Between the greased gear and the dry motor of a robot joint, a plate must carry the rotor's front bearing and keep the grease in. Measured from the gear ring's face toward the motor, 16 mm is free before the windings begin. The gear ring is 135 mm across, with a 106 mm collar that stands 2 mm into the plate and an O-ring of 1 mm cord round it. The 50 mm shaft has a bearing 65 x 7 mm and a lip seal 58 x 4 mm. The motor's case is 135 mm outside with a 103 mm bore. Twelve M6 tie screws pass on a 120 mm circle. The plate passes on 7.2 Nm of motor reaction and takes the rotor's thrust toward the gear. The year's need is 600.

What matters is that bearing, seal and motor pilot share one axis, so all three are turned in one chucking from 6061-T6.

The depth adds up from the gear side: a 2.5 mm recess for the collar, a 1 mm lip, 4.5 mm for the seal and 7 mm for the bearing. That makes 15 mm, which leaves 1 mm to the windings. Of this, 13 mm is the plate and 2 mm a spigot of 102.98 mm that centres the motor's case. The step from the 65 mm bore to the 58 mm one is the shoulder that takes the thrust.

The recess is 106.01 mm wide, so the gear ring can lie 0.005 mm off its centre. It opens toward the gear and needs a second chucking. For that the plate is trued to 0.01 mm of runout on the lip's 52 mm bore, which is turned together with the bearing's seat; this adds 0.005 mm. So the gear ring is centred on the bearing's seat within 0.01 mm; between seat and shaft, the bearing's own runout and play come on top. A corner 1.4 mm wide and 0.75 mm deep round the recess squeezes the O-ring by a quarter. It lies inside the screw circle, so grease can't reach the twelve 6.6 mm holes.

The part in build123d (millimetres):

```python
"""Front plate 40. The gear ring's face lies at z = -83, and the motor is toward -z."""

import math
from collections import namedtuple
from dataclasses import dataclass
from functools import cache
from build123d import *

FLIP = Rot(180, 0, 0)
PITCHES = {3: 0.5, 4: 0.7, 5: 0.8, 6: 1, 8: 1.25, 10: 1.5, 12: 1.75, 16: 2, 20: 1.5}
CLEAR = {3: 3.4, 4: 4.5, 5: 5.5, 6: 6.6, 8: 9, 12: 13.5}
LENGTHS = (6, 8, 10, 12, 16, 20, 25, 30, 35, 40, 45, 50, 55, 60, 65, 70, 80, 90, 100)
PRESS = 0.03
REGISTER, CLOSE = 0.01, 0.02  # on the diameter: the pilots that centre a gear; the motor's pilot, and the play or grip of dowels
LEAD = -0.5  # a negative corner size is a chamfer
SINK = 0.4
Holes = namedtuple("Holes", "pcd count start z d depth thread way", defaults=(0, 1))
Radials = namedtuple("Radials", "r count start z d depth thread sink", defaults=(0, 0))
Slot = namedtuple("Slot", "angle inner outer width z depth way", defaults=(1,))
Screw = namedtuple("Screw", "d length grip")
Pin = namedtuple("Pin", "d length proud")


def screw_for(d, grip, hold=1.5):
    """The shortest stock screw that passes grip and holds by hold x d."""
    return Screw(d, next(n for n in LENGTHS if n >= grip + hold * d), grip)


def tapped(pcd, count, start, z, screw, way=1):
    """Blind holes for that screw, with the tap's run-out and room under it."""
    thread = math.ceil(screw.length - screw.grip + 1.5 * PITCHES[screw.d])
    return Holes(pcd, count, start, z, screw.d, thread + math.ceil(2 * PITCHES[screw.d]), thread, way)


def passing(holes, z, depth, way=1):
    """Clearance holes in line with tapped ones."""
    return holes._replace(z=z, d=CLEAR[holes.d], depth=depth, thread=0, way=way)


def angles(row):
    return [row.start + 360 * k / row.count for k in range(row.count)]


def spots(holes, z=None, way=None):
    """Where the holes enter, each with its z out of the metal."""
    turn = FLIP if (way or holes.way) < 0 else Location()
    return [Rot(0, 0, a) * Pos(holes.pcd / 2, 0, holes.z if z is None else z) * turn for a in angles(holes)]


BALL_W, SEAL_W, PLATE_T, PILOT, RING_T, BOARD_T = 7, 4, 13, 2, 4, 1.6
PROUD = 2
MOTOR_LEAD = 135
PIN_ANGLE = 180
RING_COUNT = 12
TUBE_SEAL, DISC_HUB = (2, 3.5, 0.1), 5  # section and grip of the seal between rotor and output tube; length of the brake disc's hub
SIGNAL_D = 3
HUB_KEY, KEY_SLOT = Pin(2, 6, 2.7), 3.5  # the pin in the encoder hub, and the depth of its slot in the rotor shaft's end
O_RING_ROOM = (1.4, 0.75)  # width and depth of an O-ring's recess, in cords: squeezed by 25%, filled to 75%
Plug = namedtuple("Plug", "name what width t length nose cores")
POWER_PLUG = Plug("Power", "Mega-Fit 2 x 2, 23 A a contact", 12, 13, 14, 10, 6)
SIGNAL_PLUG = Plug("Signal", "Micro-Fit 2 x 3, 5 A a contact", 12.6, 7.4, 8, 6.5, SIGNAL_D)
Header = namedtuple("Header", "plug flat length pegs")
FLAT_POWER, FLAT_SIGNAL = Header(POWER_PLUG, True, 23, ((0, -8.6),)), Header(SIGNAL_PLUG, True, 12.5, ((0, -4.6),))
Port = namedtuple("Port", "header u v")
Board = namedtuple("Board", "name d hole pcd motor_ring output_ring tracks heads standoff brake_r terminals phase_d notches sensor thermistor bush bridge inlet outlet")
LARGE_BOARD = Board("Large", 109, 42, 100, 80, 58, (36, 26), (270, 270), 30, 49, (-44, 12.4), 3, ((180, 14, 4),), (115, 26), (152, 49), (7.5, 9), (-38.5, -26.5, 35),
                    (Port(FLAT_POWER, 44.5, 22.5), Port(FLAT_SIGNAL, 51, 8)), (Port(FLAT_POWER, 44.5, -22.5), Port(FLAT_SIGNAL, 51, -8)))


@dataclass(frozen=True)
class Drive:
    """One size of joint. z runs toward the output, from the housing's face."""

    size: int  # of the strain-wave gear
    skin: float  # radius of the links at the gap
    gap: float
    band_t: float
    m: int  # screws of the bearing, the case and the rim
    cross: tuple  # crossed-roller bearing: bore, outside, width, roller circle
    circles: tuple  # bolt circles: outer ring, inner ring, circular spline, flexspline, brake
    flange_t: float
    hub_t: float
    gear: tuple  # outside, length, width of the teeth, cup
    boss: tuple  # flexspline boss: diameter, thickness, screw, count
    tube: tuple  # outside, bore
    shaft: tuple  # journal, bore, bearing outside, seal outside
    circlip: tuple  # DIN 471: groove, thickness, outside
    stator: tuple  # outside, bore, stack, room
    motor: tuple  # continuous and peak N m, watts
    rear_t: float
    brake_d: float
    sensor: tuple  # outside, rim from, rim to, web, rim width
    board: Board
    spokes: tuple  # of the sensor: count, and the holes between them
    registers: tuple  # the gear case's spigot in the crossed-roller bearing, and the hub's in the flexspline
    tail: tuple  # the output tube's ball bearing: outside, width, number
    keep: tuple  # screws that hold the bearing to the gear case: size, length, counterbore
    pins: tuple  # dowels: casting to gear case, hub to sensor, link to sensor
    cord: float  # of the three O-rings that close the grease room

    def __post_init__(s):
        z = vars(s)
        z["z_cross"] = PROUD - s.cross[2]
        z["z_seat"] = s.z_cross - s.flange_t
        z["z_hub"] = s.z_cross - s.hub_t
        z["z_front"] = s.z_hub - s.gear[1]
        z["z_spline"] = s.z_front + s.gear[2]
        z["z_groove"] = s.z_spline + s.circlip[1] + 0.1
        z["z_nose"] = s.z_groove + TUBE_SEAL[1] + 2
        z["z_motor"] = s.z_front - PLATE_T
        z["z_stack"] = s.z_motor - (s.stator[3] - s.stator[2]) / 2
        z["z_rear"] = s.z_motor - s.stator[3]
        z["z_brake"] = s.z_rear - s.rear_t
        z["z_board"] = s.z_brake - s.board.standoff
        z["z_output_ring"] = s.z_board + 5 + RING_T
        z["z_motor_ring"] = s.z_output_ring + 1 + RING_T
        z["z_web"] = s.sensor[1] + s.sensor[3]
        z["z_pilot"] = s.z_cross + s.cross[2] / 2
        z["z_radial"] = max(s.z_web + s.m / 2 + 1, s.gap + 5.5)
        z["brake_l"] = s.z_brake - s.z_motor_ring - 1
        z["hub_d"] = math.ceil(s.circles[1] + 2.2 * s.m)
        z["rim_bore"] = s.sensor[0] - 2 * s.sensor[4]
        z["case_bore"] = s.gear[3] + 4
        z["band_w"] = s.sensor[2] - s.gap + 1
        z["band_r"] = s.skin - s.band_t
        z["lead_r"] = (s.stator[0] - s.board.bush[1]) / 2 - 1
        z["z_parts"] = s.z_board - BOARD_T
        z["z_tail"] = s.z_motor_ring - RING_T
        z["z_disc"] = s.z_brake - DISC_HUB
        z["z_end"] = s.z_tail + s.tail[1] + 1.5
        z["z_spigot"] = s.z_hub - s.boss[1] + 0.5
        z["flats"] = s.shaft[0] - 4  # across the two flats that drive the wave generator and the brake disc
        z["wiper_r"] = s.band_r - 0.5
        z["o_ring_w"], z["o_ring_h"] = (s.cord * share for share in O_RING_ROOM)
        first = 180 / RING_COUNT
        z["ring_screw"] = screw_for(s.m, s.cross[2] + s.flange_t)
        z["hub_screw"] = screw_for(s.m, s.z_web - s.z_cross, 1)
        z["flex_screw"] = screw_for(s.boss[2], s.boss[1], 1.2)
        z["tie_screw"] = screw_for(s.m, s.z_spline - s.z_brake)
        z["brake_screw"] = screw_for(3, s.brake_l - 4)
        z["rim_screw"] = screw_for(s.m, s.band_r - SINK - s.sensor[0] / 2, 1.2)
        z["ring_holes"] = tapped(s.circles[0], RING_COUNT, first, s.z_seat, s.ring_screw)
        z["hub_holes"] = Holes(s.circles[1], RING_COUNT, first, s.z_hub, s.m, s.hub_t, s.hub_t, -1)
        z["flex_holes"] = Holes(s.circles[3], s.boss[3], 180 / s.boss[3], s.z_hub, s.boss[2], s.z_pilot - s.z_hub, s.z_pilot - s.z_hub, -1)
        z["tie_holes"] = tapped(s.circles[2], RING_COUNT, first, s.z_spline, s.tie_screw, -1)
        z["brake_holes"] = tapped(s.circles[4], 3, 75, s.z_brake, s.brake_screw, -1)
        z["post_holes"] = tapped(s.board.pcd, 4, 0, s.z_brake, Screw(3, 5, 0), -1)
        z["lead_hole"] = Holes(2 * s.lead_r, 1, MOTOR_LEAD, s.z_brake, s.board.bush[1], s.rear_t + PILOT, 0, -1)
        z["web_holes"] = Holes((s.hub_d + s.rim_bore) / 2, s.spokes[0], 180 / s.spokes[0], s.z_web, s.spokes[1], s.sensor[3])
        z["keep_screw"] = Screw(*s.keep[:2], s.cross[2] - s.keep[2])
        z["keep_holes"] = Holes(s.circles[0], 3, 30, s.z_cross, s.keep[0], s.flange_t, s.flange_t)
        seat_pin, hub_pin, rim_pin = s.pins
        z["seat_dowel"] = Holes(s.circles[0], 1, PIN_ANGLE, s.z_seat, seat_pin.d - CLOSE, seat_pin.length - seat_pin.proud)
        z["case_dowel"] = s.seat_dowel._replace(z=s.z_cross, d=seat_pin.d + CLOSE, depth=s.flange_t)
        z["hub_dowel"] = Holes(s.circles[1], 1, PIN_ANGLE, s.z_hub, hub_pin.d - CLOSE, s.hub_t, 0, -1)
        z["sensor_dowel"] = s.hub_dowel._replace(z=s.z_web, d=hub_pin.d + CLOSE, depth=s.z_web - PROUD, way=1)
        z["rim_dowel"] = Radials(s.band_r, 1, PIN_ANGLE, s.sensor[2] - rim_pin.d / 2 - 1.5, rim_pin.d - CLOSE, s.band_r - s.sensor[0] / 2 + 1)
        z["rim_slot"] = Slot(PIN_ANGLE, s.rim_bore / 2, s.sensor[0] / 2, rim_pin.d + CLOSE, s.sensor[2], rim_pin.d + 2)
        z["key_hole"] = Radials(s.shaft[0] / 2 + 2.5, 1, PIN_ANGLE, s.z_end + 2, HUB_KEY.d - CLOSE, 3.5)
        z["key_slot"] = Slot(PIN_ANGLE, s.shaft[1] / 2, s.shaft[0] / 2, HUB_KEY.d + CLOSE, s.z_end, KEY_SLOT, -1)
        z["rim_holes"] = Radials(s.sensor[0] / 2, RING_COUNT, first, s.z_radial, s.m, s.sensor[4], s.sensor[4])


D40 = Drive(40, 96, 6, 1.5, 6, (80, 165, 22, 124), (150, 97, 120, 58, 76), 8, 10, (135, 53, 17, 102), (74, 6, 8, 12), (40, 35), (50, 42, 65, 58), (45.5, 1.75, 55), (105, 70, 28, 42), (4.6, 7.2, 1000), 12, 85, (172, 9, 30, 8, 14), LARGE_BOARD,
            (24, 14.5), (136, 45), (50, 6, 6708), (4, 25, 4), (Pin(6, 16, 7), Pin(6, 45, 15), Pin(6, 12, 4)), 1)
DOWN = (Align.CENTER, Align.CENTER, Align.MAX)


def corners(points):
    """A closed path through (x, y, corner): a positive corner is a radius, a negative one a chamfer. Gives (x, y, radius of the arc that ends there, positive to the left)."""
    path = []
    for before, here, after in zip([points[-1], *points], points, [*points[1:], points[0]]):
        p, size = Vector(*here[:2]), here[2] if len(here) > 2 else 0
        if not size:
            path.append((p.X, p.Y, 0))
            continue
        a, b = (Vector(*before[:2]) - p).normalized(), (Vector(*after[:2]) - p).normalized()
        back = size / math.tan(math.acos(a.dot(b)) / 2) if size > 0 else -size
        start, end = p + a * back, p + b * back
        path += [(start.X, start.Y, 0), (end.X, end.Y, math.copysign(size, -a.cross(b).Z) if size > 0 else 0)]
    return path


def outline(points, plane=Plane.XY):
    path = corners(points)
    with BuildSketch(plane) as sketch:
        with BuildLine():
            for a, b in zip([path[-1], *path], path):
                if b[2]:
                    RadiusArc(a[:2], b[:2], -b[2])
                else:
                    Line(a[:2], b[:2])
        make_face()
    return sketch.sketch


def turned(points, mode=Mode.ADD, frame=Location()):
    """Revolves (radius, z, corner) about the frame's z."""
    revolve(frame * outline(points, Plane.YZ), Axis.Z.located(frame), mode=mode)


def drill(places, d, depth, thread=0):
    """Holes that run down from each place; a tapped one is plain at its major diameter."""
    with Locations(*places):
        Cylinder(d / 2, thread or depth, align=DOWN, mode=Mode.SUBTRACT)
        if 0 < thread < depth:
            Cylinder((d - PITCHES[d]) / 2, depth, align=DOWN, mode=Mode.SUBTRACT)


def drill_circle(holes, frame=Location()):
    drill([frame * p for p in spots(holes)], holes.d, holes.depth, holes.thread)


def o_ring_recess(s, r, z, way):
    """From a face at z into the bore of radius r: the corner that an O-ring lies in."""
    return [(r + s.o_ring_w, z), (r + s.o_ring_w, z + way * s.o_ring_h), (r, z + way * s.o_ring_h, -0.3)]


@cache
def make_front_plate(s):
    r, pilot, back = s.gear[0] / 2, (s.stator[0] - 2 - CLOSE) / 2, s.z_motor - PILOT
    journal, ball, seal = s.shaft[0] / 2, (s.shaft[2] - PRESS / 2) / 2, s.shaft[3] / 2
    recess, floor, lip = (s.case_bore + REGISTER) / 2, s.z_front - PILOT - 0.5, back + BALL_W + SEAL_W + 0.5
    with BuildPart() as plate:
        turned([*o_ring_recess(s, recess, s.z_front, -1)[::-1], (r, s.z_front, LEAD), (r, s.z_motor, LEAD), (pilot, s.z_motor), (pilot, back, LEAD), (ball, back, LEAD), (ball, back + BALL_W), (seal, back + BALL_W, LEAD), (seal, lip), (journal + 1, lip), (journal + 1, floor), (recess, floor)])
        drill_circle(passing(s.tie_holes, s.z_motor, PLATE_T, -1))
    return plate.part


result = make_front_plate(D40)
```
